This plate closes a robot's door drive and carries its head, 880 mm above the floor, so weight counts. Datum: door axis; front is -y.

- Stands on M5 spacers at (-36.3, 145.5), (-127.2, 79.5), (-122.1, -87.1), (76.1, 129.2).
- Holds the 12 mm door pin at (0, 0) and the gearmotor's 10 mm boss at (66.7, -60.4). The gears push them apart and sideways with about 50 N and need a true distance.
- Motor screws M3: x 57.7 and 75.7, y -35.4 and -68.4.
- M3 screws from above: shells (±149, -66), (±92, 134), (±161, ±26); head (±58, 54), (±58, 116); camera (±29, -150); range sensors (±70.8, -143.6), (±47, -146.5); board (-111, -80), (-111, -20), (-11, -80), (-11, -20).
- Shell tabs, 12 mm wide, thicken downward from 5.5 mm outside their screws.
- Cable grommets, 26 mm: (-147, 0), (-80, 40).
- Room: 173 mm radius.
- 1,500 a year.

Everything here meets one level, so a flat plate does the job: 3 mm thick, with a radius of 171 mm. In aluminium it weighs about 0.7 kg. Steel would add some 1.4 kg at the height where it does most to tip the robot.

The gears decide the accuracy. The holes for pin and motor boss are reamed in one jig, 0.03 mm over 12 and 10 mm. That play can shift the gears' distance by about 0.03 mm, which changes the backlash by only 2 x 0.03 x tan 20° = 0.02 mm.

The outline and the larger holes are laser-cut. The M3 holes for shells, head, sensors and board are tapped in the plate, so nobody has to hold nuts from below. The motor's four holes are clear, because its screws come up from underneath.

Where the shell tabs thicken, notches of 15 mm open to the rim, so the tabs still lie flat at their screws.

The model, in FreeCAD:

```python
"""Head deck."""

import math
import FreeCAD as App
import Part
from FreeCAD import Vector

TAB_W = 12
TAB_SEAT = 5.5
TAB_ROOT = 75
CLEAR = {2: 2.4, 3: 3.4, 4: 4.5, 5: 5.5, 6: 6.6, 8: 9, 10: 10.5}  # clearance holes, ISO 273
FRONT_TABS, REAR_TABS, STRIP_TABS = [(-149, -66), (149, -66)], [(-92, -134), (92, -134)], [(-26, -161), (26, -161)]
WELL_Y = 85
WELL_SCREWS = [(x, WELL_Y + y) for x in (-58, 58) for y in (-31, 31)]
CAMERA_SCREWS = [(-29, -150), (29, -150)]
RANGER_X = 60
RANGER_Y = -154
RANGER_YAW = 7
RANGER_SCREWS = [(-12, 9), (12, 9)]
PLATE_T = 3
HEAD_DECK_Z = 877
HEAD_DECK_TOP = HEAD_DECK_Z + PLATE_T
HEAD_DECK_R = 171
SPACER_R = 150
SPACER_ANGLES = (-166, -122, -54.5, 149.5)
GROMMET_HOLE = 26
RISER_WAY = (-147, 0)
SENSOR_WAY = (-80, 40)
BOARD_INSET = 5
DOOR_BOARD = (110, 70)
DOOR_AT = (-61, -50)
PIN_D = 12
PILOT_PLAY = 0.03
MODULE = 1.25
PINION_TEETH = 16
ARC_TEETH = 128
PINION_R = MODULE * (PINION_TEETH + ARC_TEETH) / 2
PINION_ANGLE = 17 * 360 / ARC_TEETH
GEARBOX_HOLES = [(x, y) for x in (-25, 8) for y in (-9, 9)]
MOTOR_BUSH_D = 10
Z_AXIS = Vector(0, 0, 1)


def polar(r, angle, z=0):
    """A point at an angle from the front toward +x."""
    return Vector(r * math.sin(math.radians(angle)), -r * math.cos(math.radians(angle)), z)


def round_about(r, angles):
    return [(polar(r, a).x, polar(r, a).y) for a in angles]


def grid(dx, dy, at=(0, 0)):
    return [(at[0] + x * dx / 2, at[1] + y * dy / 2) for x in (-1, 1) for y in (-1, 1)]


def turned(points, angle):
    return placed(App.Placement(Vector(), App.Rotation(Z_AXIS, angle)), points)


def holes(*rows):
    """Cutters for round holes through the plate: (diameter, places)."""
    return [Part.makeCylinder(d / 2, PLATE_T + 2, Vector(x, y, -1)) for d, places in rows for x, y in places]


def tab_notches(tabs):
    """Room for the drafted roots of tabs: (turn about the axis, places)."""
    w = TAB_W + 3
    return [Part.makeBox(w, TAB_ROOT, PLATE_T + 2, Vector(x - w / 2, y - TAB_SEAT - TAB_ROOT, -1)).rotated(Vector(), Z_AXIS, turn)
            for turn, places in tabs for x, y in places]


def board_screws(size, at=(0, 0)):
    return grid(size[0] - 2 * BOARD_INSET, size[1] - 2 * BOARD_INSET, at)


def placed(where, points):
    moved = [where.multVec(Vector(x, y, 0)) for x, y in points]
    return [(p.x, p.y) for p in moved]


RANGERS_AT = [App.Placement(Vector(side * RANGER_X, RANGER_Y, HEAD_DECK_TOP), App.Rotation(Z_AXIS, side * RANGER_YAW)) for side in (-1, 1)]
DOOR_MOTOR_AT = App.Placement(polar(PINION_R, PINION_ANGLE, HEAD_DECK_TOP),
                              App.Rotation(Vector(0, -1, 0), Vector(-1, 0, 0), Vector(0, 0, -1), "ZXY"))
SPACERS = round_about(SPACER_R, SPACER_ANGLES)
RANGER_HOLES = [p for at in RANGERS_AT for p in placed(at, RANGER_SCREWS)]
REAR_SCREWS, STRIP_SCREWS = turned(REAR_TABS, 180), turned(STRIP_TABS, 90) + turned(STRIP_TABS, -90)

deck = Part.makeCylinder(HEAD_DECK_R, PLATE_T)
deck.rotate(Vector(), Z_AXIS, 9)  # puts the seam of the rim in a strip notch
deck = deck.cut(tab_notches([(0, FRONT_TABS), (180, REAR_TABS), (90, STRIP_TABS), (-90, STRIP_TABS)]))
deck = deck.cut(holes(
    (CLEAR[5], SPACERS), (GROMMET_HOLE, [RISER_WAY, SENSOR_WAY]), (PIN_D + PILOT_PLAY, [(0, 0)]), (MOTOR_BUSH_D + PILOT_PLAY, placed(DOOR_MOTOR_AT, [(0, 0)])),
    (CLEAR[3], placed(DOOR_MOTOR_AT, GEARBOX_HOLES)), (3, FRONT_TABS + REAR_SCREWS + STRIP_SCREWS),
    (3, WELL_SCREWS + CAMERA_SCREWS + RANGER_HOLES + board_screws(DOOR_BOARD, DOOR_AT))))

result = deck
Part.show(result)
```
